Two hinges, 578 mm apart, carry the 4.2 kg steel door of an outdoor electrical panel, and this is the half that belongs to the door; at two per panel, 120,000 are needed a year. With the pin's axis and the hinge's top as datum, the pin is 4 mm thick and must turn with the door, the door's side flange stands 3.5 mm to one side of the axis and runs from 11.5 to 27.5 mm forward of it, and the box's own knuckle, 7.7 mm across, starts 56.5 mm down; the door must slide down 24 mm before the knuckles meet. A 100 N downward pull on the open door's free edge, added to its weight, puts up to 78 N on the pin, square to the flange, and 142 N along the pin, in rain and at -25 to 40 °C.

A curled sheet leaf needs no separate tube, and a progressive die makes 120,000 a year from 1.5 mm galvanised strip.

- **Knuckle:** it is 32.5 mm long, which leaves exactly the 24 mm drop above the box's knuckle. Its 4 mm bore grips the pin, and the curl stops at 290°, so it can be squeezed shut on it.
- **No offset bend:** half the bore plus the sheet is 2 + 1.5 = 3.5 mm, the flange's distance from the axis. The plate therefore runs straight out of the curl and lies flat for welding.
- **Plate:** it is 66 mm long and begins 8 mm from the axis, so it passes beside the box's knuckle as the door drops.
- **Strength:** the neck bends at 78 × 8 / (32.5 × 1.5² / 6) = 51 MPa; the pin, held lower down, also twists it, to be tested.
- **Jig holes:** two of 3.2 mm, 26 mm apart, hold the leaf in place for welding.

The part in CadQuery (millimetres):

```python
"""Door leaf, drawn upside down: z runs down from the hinge's top, y forward from the pin's axis."""

from math import cos, radians, sin
import cadquery as cq

T = 1.5  # steel sheet
DOOR_W = 368
PIN_D = 4
PIN_X = -DOOR_W / 2 - T - PIN_D / 2
KNUCKLE = 32.5
CURL = 290
LEAF_L, LEAF_FROM, LEAF_TO, LEAF_HOLE_Y, LEAF_HOLE_PITCH = 66, 8, 23.5, 15, 26


def polar(radius, angle):
    """The point at a radius and an angle in degrees about the pin."""
    return radius * cos(radians(angle)), radius * sin(radians(angle))


bore = PIN_D
stand_off = -PIN_X - DOOR_W / 2
r_in, r_out = bore / 2, bore / 2 + T

knuckle = (
    cq.Workplane("XY")
    .moveTo(stand_off, LEAF_TO)
    .lineTo(r_out, 0)
    .threePointArc(polar(r_out, -CURL / 2), polar(r_out, -CURL))
    .lineTo(*polar(r_in, -CURL))
    .threePointArc(polar(r_in, -CURL / 2), (r_in, 0))
    .lineTo(stand_off - T, LEAF_TO)
    .close()
    .extrude(KNUCKLE)
)
leaf = cq.Workplane("XY", origin=(stand_off - T, LEAF_FROM, 0)).box(
    T, LEAF_TO - LEAF_FROM, LEAF_L, centered=False
)
holes = (
    cq.Workplane("YZ", origin=(0, LEAF_HOLE_Y, LEAF_L / 2))
    .rarray(1, LEAF_HOLE_PITCH, 1, 2)
    .circle(1.6)  # for the pins of the welding jig
    .extrude(stand_off)
)

result = knuckle.union(leaf).edges("|X").edges(">Y").fillet(1.5).cut(holes)
```
